The wire feeder on our robot's elbow is at welding potential, and the arm is earthed. Two rails carry the feeder and keep the two apart.

Measure from the rear end of the feeder's case, which is 144 long. Its foot has M6 threads at 23 and 79, in two rows 76 apart. The steel carrier plate lies 20.5 below the foot, since the feeder's outlet must line up with the forearm. The plate supports each row from 11 to 115, and ends 10 outside the row. The bolts come up through the plate in insulating bushes and are live themselves.

Feeder and fittings weigh on the pair with 100 N, and swing with the arm. Metal dust settles here. We need 1,000 rails a year.

Insulation decides the material: phenolic laminate doesn't conduct, stays stiff under a tightened bolt and saws cleanly from sheet. A moulded foot would need a tool for a part that is only a bar with two holes.

The height is the given gap, 20.5 mm. It is also the path over the rail's surface that dust must bridge between live case and earthed plate. The length of 104 mm uses all the support that the plate gives, and the 20 mm width puts the bolt row in the middle and the outer side flush with the plate's edge.

At 50 N a rail, the load over 104 × 20 mm is negligible; the bolts' clamping is what the rail feels.

Two 6.6 mm holes go through at 12 and 68 mm from the rear end. Each leaves 6.7 mm of laminate at either side, so the live bolt is enclosed for the full height.

CAD program (FreeCAD, mm):

```python
"""Feeder rail, with its bolt row at y = 0. x points forward, and the rear end of the feeder's case is at x = -163; z points up, and the case's foot is at z = 114."""

import FreeCAD as App
import Part
from FreeCAD import Vector

M6_CLEARANCE = 6.6

SHELF_Z = 86
FEEDER_Z = (114, 246)
RAIL_X = (-152, -48)
RAIL_W = 20
FEEDER_BOLT_X = (-140, -84)
SHEET_T = 2.5
PLATE_T = 5
RAIL_Z = SHELF_Z + SHEET_T + PLATE_T

height = FEEDER_Z[0] - RAIL_Z
blank = Part.makeBox(RAIL_X[1] - RAIL_X[0], RAIL_W, height, Vector(RAIL_X[0], -RAIL_W / 2, RAIL_Z))

# bolt holes
tools = [Part.makeCylinder(M6_CLEARANCE / 2, height + 1, Vector(x, 0, RAIL_Z - 0.5)) for x in FEEDER_BOLT_X]

result = blank.cut(tools)
Part.show(result)
```
